- Bed for one of the two flight batteries on top of a drone's hub. 20 a year.
- The pack is a soft-cased lithium block, 86 mm wide, 140 long and 1.6 kg, with its edges rounded by 6 mm. Nothing hard may press into it.
- It lies on a flat plate and is strapped down. Two windows in the plate, one near the pack's middle and one at its front end, take some 1900 mm² from under its flat face. The straps pass under the plate.
- Datum: the pack's centre, x outward, y aft. Four screw heads stand up from the plate beneath it, each 6.9 mm across and 1.7 high, at (42.8, ±41.3) and (35.1, ±59.8) mm.
- A hard landing presses the pack down with about 150 N.
- Vibration in flight, air to 40 °C, ash.

The danger is a screw head pushed into a lithium cell, so the pad must stay thick under load. I use firm closed-cell foam that takes 100 kPa at a quarter's squeeze. The pack's flat face is 74 × 128 mm, and less the plate's windows and the pad's holes about 7500 mm² of it is borne. In a hard landing 150 N on that is 20 kPa, which presses 8 mm of foam down by some 0.4 mm. The pack then still rides about 6 mm above the heads.

The pad is 84 × 140 mm, 1 mm inside the pack on each long side, with 6 mm corners, so it reaches under the whole of the pack's flat face.

Each head gets a 9 mm hole, 1 mm clear all round. Two of them lie on the pad's edge and come out as open notches.

It is a flat outline in sheet foam, so it is cut by laser and needs no tool. Adhesive on its underside keeps it in place when packs are changed.

CAD program (build123d, mm):

```python
"""Battery pad. The right one, of firm closed-cell foam (100 kPa at a quarter's squeeze). It bears the whole pack, 6 mm above the screws' low heads"""

import math
from build123d import *

ARMS = 8
FIRST_ARM = -112.5
HINGE_R = 160
PILLAR_X = -28
PILLAR_Y = 10
PACK_W = 86
PACK_L = 140
PACK_X = 83
PACK_PAD = 8
HEAD_ROOM = 9


def turned(x, y, angle):
    c, s = math.cos(math.radians(angle)), math.sin(math.radians(angle))
    return x * c - y * s, x * s + y * c


AZIMUTHS = [FIRST_ARM + 360 / ARMS * k for k in range(ARMS)]

with BuildPart() as pad:
    with BuildSketch():
        RectangleRounded(PACK_W - 2, PACK_L, 6)
        heads = [turned(HINGE_R + PILLAR_X, y, a) for a in AZIMUTHS[2:4] for y in (-PILLAR_Y, PILLAR_Y)]
        with Locations(*[(x - PACK_X, y) for x, y in heads]):
            Circle(HEAD_ROOM / 2, mode=Mode.SUBTRACT)
    extrude(amount=PACK_PAD)

result = pad.part
```
